When someone hangs on a grip of a rescue float, neither foam nor cloth can take the pull. This piece runs across the float under its cover and leads it to the deck. Datum: the centre of the float's round; y sideways, z up.

- The cover's inside has a radius of 177 mm; the foam beneath is soft.
- At each end a removable 6 mm pin lies fore and aft at y ±163, z -9, in a fork 54.5 mm wide inside.
- The deck's edge is at y ±173, from z -1 to 5; pass outside it.
- The grips' straps are sewn to it through the cover.
- Load: 670 N on one grip.
- Wet, sun on the cover, salt.
- Two in each craft, 300 a year.

Only tension has to be carried, round a curve, so it is webbing: 50 mm wide and 1.5 mm thick, about 800 mm long, cut to length. In the fork that width leaves 2.2 mm on each side. At 670 N a single layer sees 670 / (50 × 1.5) = 9 MPa.

From the crown it lies against the cover's inside and sinks into the soft foam. At the deck it drops straight, 0.9 mm outside the edge, and turns in to the pin. There it forms an eye, so the pin can be drawn and the float lifted off with the bands still sewn in.

The 0.9 mm holds only while the band is slack, for webbing can't keep a free bend. When someone hangs on a grip, it is drawn in onto the deck's lower edge and onto the outer edge of the fork's back, at y ±169, z -3.5. As the soft foam gives, it can bear on the deck's upper edge as well. Left sharp, these edges would chafe it, and an edge is still sharp to webbing if its radius is less than the webbing's thickness. The deck's edge is made up of the hull's flange and the deck, 3 mm each. Their designers are therefore asked to round it to a radius of 1.5 mm, below and above, over 60 mm at each fork, and the fork's designer to round the outer edge of its back to 1.5 mm too. The band needs no other shape for this, but it is fit to hang on only where these edges are rounded.

Each end then runs back up inside the band and overlaps it by 75 mm round the float. That gives the stitching 75 x 50 mm to work on.

The part in CadQuery (millimetres):

```python
"""Load band."""

import math
import cadquery as cq

FLANGE_Z = 172
FLOAT_R = 178
FLOAT_Z = 173
CLOTH, WEB = 1, 1.5  # coated cloth; webbing and doubled cloth
LOAD_BAND_W = 50
BAND_LAP = 75
BAND_Y = 163
PIN_D = 6
PIN_DROP = 8


def sin(degrees):
    return math.sin(math.radians(degrees))


def cos(degrees):
    return math.cos(math.radians(degrees))


def polar(length, degrees):
    return cq.Vector(length * cos(degrees), length * sin(degrees))


def walk(start, heading, moves):
    """Follows moves, each a straight length or a bend (radius, degrees to the left); gives (point, heading) at the start, middle and end of each."""
    at, legs = start, []
    for move in moves:
        if isinstance(move, tuple):
            radius = math.copysign(*move)
            centre = at + polar(radius, heading + 90)
            legs.append([(centre - polar(radius, heading + move[1] * f + 90), heading + move[1] * f) for f in (0, 0.5, 1)])
        else:
            legs.append([(at + polar(move * f, heading), heading) for f in (0, 0.5, 1)])
        at, heading = legs[-1][-1]
    return legs


def track(course, aside=0):
    """The start, middle and end of each leg of a course (start, heading, moves), so far to its left."""
    return [[at + polar(aside, heading + 90) for at, heading in leg] for leg in walk(*course)]


def strip(plane, course, thickness):
    """The section of a strip whose middle follows a course."""
    moves = course[2]
    left, right = track(course, thickness / 2), track(course, -thickness / 2)
    back = [leg[::-1] for leg in right[::-1]]

    section = cq.Workplane(plane).moveTo(left[0][0].x, left[0][0].y)
    for side, side_moves in ((left, moves), (back, moves[::-1])):
        if side is back:
            section = section.lineTo(back[0][0].x, back[0][0].y)
        for (_, middle, end), move in zip(side, side_moves):
            if isinstance(move, tuple):
                section = section.threePointArc((middle.x, middle.y), (end.x, end.y))
            else:
                section = section.lineTo(end.x, end.y)
    return section.close()


def mirrored(half, middle):
    """The moves of a course that is the same from either end."""
    return [*half, middle, *half[::-1]]


def load_band_course():
    """Over the float; each end turns back in an eye round its pin, and is box-stitched to the band's own inside."""
    outer, apart, eye, bend, slope = FLOAT_R - CLOTH - WEB / 2, WEB + 0.1, (PIN_D + WEB) / 2, 1.5 * WEB, 60
    inner, drop = outer - apart, FLOAT_Z - FLANGE_Z + PIN_DROP - eye - bend
    lap, run = math.degrees(BAND_LAP / inner), inner - bend - BAND_Y
    closing = (2 * eye - apart - (eye + bend) * (1 - cos(slope))) / sin(slope)
    half = [(inner, lap), drop, (bend, 90), run, (eye, -180 - slope), closing, (bend, slope), run - (eye + bend) * sin(slope) - closing * cos(slope), (bend + apart, -90), drop]
    return polar(inner, 180 - lap), 270 - lap, mirrored(half, (outer, -180))


course = load_band_course()
width = LOAD_BAND_W
thickness = WEB

result = strip("YZ", course, thickness).extrude(width / 2, both=True)
```
